This hub carries the magnet ring of a small servo motor, gives 1.2 N m at peak and turns at up to about 2,450 rpm; 360 a year are wanted. The datum is the back of the motor's housing, with z pointing forward. The magnet ring has a 26 mm bore and lies from z = 6 to 24. Two 6800 bearings (10 × 19 × 5 mm) carry the hub, from 21 to 26 in front and from -1 to 4 behind; one of them must be free to slide. A sun gear with a hollow 6 mm shank, 18.5 mm long, goes 15.8 mm in from the front, and a thin spindle passes through it to the back, where it carries a 4 mm magnet inside the hub, from z = -2 to -4. Behind the rear bearing sits an encoder ring magnet, bore 8 mm and 1.5 mm thick, from z = -2.5 to -4. The fixed front bearing seat is 22 mm across and reaches into the magnet ring.

The front bearing seat fills the forward part of the magnet ring's bore, so the hub can't support the ring over its whole length. It carries it on a narrow web instead, 4 mm long, with a 1 mm lip behind as a stop. That is enough: 1.2 N m at a radius of 13 mm is 92 N, on 327 mm² of adhesive, 0.28 MPa.

The rest is a slim tube of 12.5 mm with a 6 mm reamed bore for the sun's shank and the spindle. Its ends step down to the bearings. The front seat is 10.01 mm, for a press fit, and the rear one 9.99, so that bearing slides. A last step of just under 8 mm takes the encoder magnet, where the wall is only 1 mm.

I turn it from 7075 bar, which keeps such thin steps strong, and turn the tail in a collet so that it runs true with the front.

CAD program (CadQuery, mm):

```python
"""Rotor hub S. The housing's back is z = 0. The front bearing is pressed on, the rear one slides on."""

import cadquery as cq

LEAD_IN = 0.4
BOND = 0.05

# The joint module's heights count from the housing's face, unlike the hub's, which count from the housing's back.
face = 9  # the housing's front wall
teeth = (5, 3)  # face width of each planet stage, the output stage first
motor = (50, 14, 4, 35, 26, 1.6)  # stator outside, stack, end winding, stator bore, rotor bore, bare rim

CARRIER_PLATE = 1.5
GEAR_PLAY = 0.3
FRONT_WALL, COIL_GAP = 1.2, 1  # the front shield, and its gap to the potted winding
LOCK_ROOM = 3
ROTOR_BEARING = (10, 19, 5)  # 6800
WAVE_ROOM = 1
SUN_SHANK = 6
RING_MAGNET = (8, 20, 1.5)
END_MAGNET = (4, 2)
SHIELD = 2

gear = LOCK_ROOM + sum(teeth) + CARRIER_PLATE * (len(teeth) - 1) + GEAR_PLAY
stack_top = -face - gear - FRONT_WALL - COIL_GAP - motor[2]
stack_end = stack_top - motor[1]
end = stack_end - 8

bore, _, width = ROTOR_BEARING
nose = -face - gear - FRONT_WALL - WAVE_ROOM - end
lip = stack_end - 2 - end
tail = RING_MAGNET[2] - END_MAGNET[1] - SHIELD
seat = motor[4] - BOND
magnet_seat = RING_MAGNET[0] - BOND

# (diameter, z)
profile = [
    (SUN_SHANK, nose),
    (bore + 0.01 - 2 * LEAD_IN, nose),
    (bore + 0.01, nose - LEAD_IN),
    (bore + 0.01, nose - width),
    (bore + 2.5, nose - width),
    (bore + 2.5, lip + 4),
    (seat - 2 * LEAD_IN, lip + 4),
    (seat, lip + 4 - LEAD_IN),
    (seat, lip),
    (motor[4] + 3, lip),
    (motor[4] + 3, lip - 1),
    (bore + 2.5, lip - 1),
    (bore + 2.5, width - 1),
    (bore - 0.01, width - 1),
    (bore - 0.01, tail + 0.3),
    (bore - 0.01 - 2 * 0.3, tail),
    (magnet_seat, tail),
    (magnet_seat, tail - RING_MAGNET[2] + 0.3),
    (magnet_seat - 2 * 0.3, tail - RING_MAGNET[2]),
    (SUN_SHANK, tail - RING_MAGNET[2]),
]

hub = (
    cq.Workplane("XZ")
    .polyline([(d / 2, z) for d, z in profile])
    .close()
    .revolve(360, (0, 0, 0), (0, 1, 0))
)

result = hub
```
